One side plate of a strip guide is moved by a hand-turned screw, and a tension roller runs on the same axis. This nut drives the plate and carries the roller. Datum: the plate's inner face.

- Plate: 10 mm thick, with a 20 mm bore.
- Screw: M12 x 1.75, right-hand, with 10 mm plain shanks. Its thread runs from 2.5 to 35 mm from the strip's centre line. The plate's inner face moves between 26 and 43 mm from that line.
- Roller: two bearings 17 x 26 x 5, side by side, from 8 to 18 mm inside the face. Their inner rings slip on and must be retained.
- Outside the plate, a screwed flange with a 25 mm bore has a recess 31 x 26.1 mm, 2.3 mm deep.
- Loads: 68 N down on the roller, 17.3 mm inside the face; up to 0.8 kN along the screw if it is forced.
- The nut may turn for setting, then must be locked against turning.
- 20 a year.

Thread, plate and roller must share one axis, so a single turned piece does all three jobs. Phosphor bronze runs well on a steel screw. Journal, pilot and thread are cut in one chucking, which keeps them true to each other.

The nut is 55 mm long. Its thread is 33 mm long because the plate travels 17 mm: at the widest setting about 12 mm is still engaged.

The 17 mm journal ends at a shoulder against the bearings, and a groove at its inner end takes a snap ring. At the shoulder, 68 N x 9.3 mm over the hollow section gives about 2 MPa.

A 20 mm pilot fits the plate. Outside it, a 30 mm collar with two flats 26 mm apart lies in the flange's recess. It is 2.5 mm thick, 0.2 mm more than the recess is deep, so the flange both keys and clamps it. Without the flange the nut turns freely for setting. A 22 mm boss passes out through the flange.

The model, in build123d:

```python
"""Front nut. Right-hand thread; the two flats of its collar lie in the flange's recess, so it can't turn with the screw.

z runs outwards along the screw from the strip's centre line; the plate's inner face is drawn at z = 38.
"""

from build123d import *

FRONT, REAR = SIDES = (-1, 1)
LEAD_IN = 0.5
PLAY = 0.04
SEAT_FIT = 0.01
SNAP_GROOVE = 1.3
PLATE_Y = 38
PLATE_T = 10
PLATE_OUT = PLATE_Y + PLATE_T
SCREW_M = 12
NUT_Y, NUT_THREAD, NUT_BORE, NUT_PILOT, NUT_COLLAR_D, NUT_COLLAR_T, NUT_FLATS = 17, 33, 10.2, 20, 30, 2.5, 26
BOSS_D, BOSS_END = 22, 72
ROLLER_BEARING, ROLLER_BEARING_Y, CIRCLIP = (17, 26, 5, 19.9), 20, (16.4, 19.9, 1.2)  # 6803, and SW 17, which has no lugs


def slab(x, y, z, mode=Mode.ADD):
    """A box between pairs of coordinates, in the part that is being built."""
    with Locations((min(x), min(y), min(z))):
        Box(abs(x[1] - x[0]), abs(y[1] - y[0]), abs(z[1] - z[0]), align=Align.MIN, mode=mode)


def across(width):
    return -width / 2, width / 2


def stepped(start, *steps, ends=(LEAD_IN, LEAD_IN), bore=False):
    """(diameter, z) points of a turned outline from steps (diameter, up to z), with chamfered ends."""
    points, z, sign = [], start, 2 if bore else -2
    for d, to in steps:
        points += [(d, z), (d, to)]
        z = to
    (d0, z0), (d1, z1), (a, b) = points[0], points[-1], ends
    return ([(d0 + sign * a, z0), (d0, z0 + a)] if a else [(d0, z0)]) + points[1:-1] + ([(d1, z1 - b), (d1 + sign * b, z1)] if b else [(d1, z1)])


def section(outside, inside=None):
    """The half section of a turned piece, for revolve."""
    inside = inside or [(0, outside[0][1]), (0, outside[-1][1])]
    return Face(Wire.make_polygon([(d / 2, 0, z) for d, z in outside + inside[::-1]]))


NUT_JOURNAL = ROLLER_BEARING[0] - SEAT_FIT  # the inner rings stand still under the load, and slip on
NUT_SHOULDER = ROLLER_BEARING_Y + 2 * ROLLER_BEARING[2]
WIDTH_NUT = (stepped(NUT_Y, (NUT_JOURNAL, ROLLER_BEARING_Y - SNAP_GROOVE), (CIRCLIP[0], ROLLER_BEARING_Y), (NUT_JOURNAL, NUT_SHOULDER), (NUT_PILOT - PLAY, PLATE_OUT),
                     (NUT_COLLAR_D, PLATE_OUT + NUT_COLLAR_T), (BOSS_D, BOSS_END), ends=(LEAD_IN, 1)),
             stepped(NUT_Y, (SCREW_M, NUT_Y + NUT_THREAD), (NUT_BORE, BOSS_END), ends=(0, LEAD_IN), bore=True))

with BuildPart() as nut:
    revolve(section(*WIDTH_NUT), Axis.Z)
    for s in SIDES:
        slab(across(NUT_COLLAR_D), (s * NUT_FLATS / 2, s * NUT_COLLAR_D), (PLATE_OUT, PLATE_OUT + NUT_COLLAR_T), Mode.SUBTRACT)

result = nut.part
```
